This cross plate sits between two yoke cheeks, 84.5 mm apart, and passes a track wheel's thrust to a coil spring of 80 mm outside diameter and 16 mm wire. On the spring's axis, a mandrel neck of 25 mm goes through it and must slide 20 mm; the spring then pushes with 17.5 kN, and the mandrel's 45 mm shoulder takes the rest of a 21.4 kN stall load. The cheeks reach from 14.5 mm below that axis to 20.5 mm above it and slide 1 mm under two guide bars, which lie from 40.5 mm either side of the axis outward, a roof lies 42 mm above, and a roller turns right below, its treads' tops 17.5 mm under the axis from 38.5 mm either side outward, with a deep waist between; 600 a year, in mud and grease.

Spring and shoulder push near the middle and the cheeks hold the ends, so the plate bends like a short beam. At a stall the moment through the neck's hole is about 250 N m. With 15.88 mm S355 and 50 mm of height left beside the hole, that makes some 120 MPa.

The outline comes from the roller, the guide bars and the spring. At the ends the plate is only as high as the cheeks, 35 mm, and passes 3 mm over the treads. Toward the middle it grows to 38 mm above and below the axis, to back most of the spring's end coil; the lower part hangs between the treads, with slanted corners to clear their flanks. Laser cutting gives this shape directly.

The hole is 25.6 mm, loose enough to slide on a greasy, gritty neck without binding.

CAD program (CadQuery, mm):

```python
"""Yoke plate. The spring's front seat, drawn about the tensioner's axis."""

import cadquery as cq

T5 = 4.76
T10 = 9.53
T16 = 15.88
ROLLER_Z = 103
ROLLER_R = 65
FRAME_HALF = 62
UPPER_IN = FRAME_HALF - 2 * T5
GUIDE_HIGH = 207
CHEEK_PLAY = 0.7
CHEEK_IN = UPPER_IN - CHEEK_PLAY - T10
TENSION_Z = 185.5
YOKE_PLAY = 1
MANDREL_NECK = 25
CHEEK_HIGH = GUIDE_HIGH - YOKE_PLAY
ARM_LOW = ROLLER_Z + ROLLER_R + 3

low, high = ARM_LOW - TENSION_Z, CHEEK_HIGH - TENSION_Z
half = [(20, -38), (32, -25), (32, low), (CHEEK_IN, low), (CHEEK_IN, high), (37, high), (37, 25), (22, 38)]
plate = (
    cq.Workplane("XY")
    .polyline(half + [(-w, z) for w, z in reversed(half)])
    .close()
    .moveTo(0, 0)
    .circle((MANDREL_NECK + 0.6) / 2)
    .extrude(T16)
)

result = plate
```
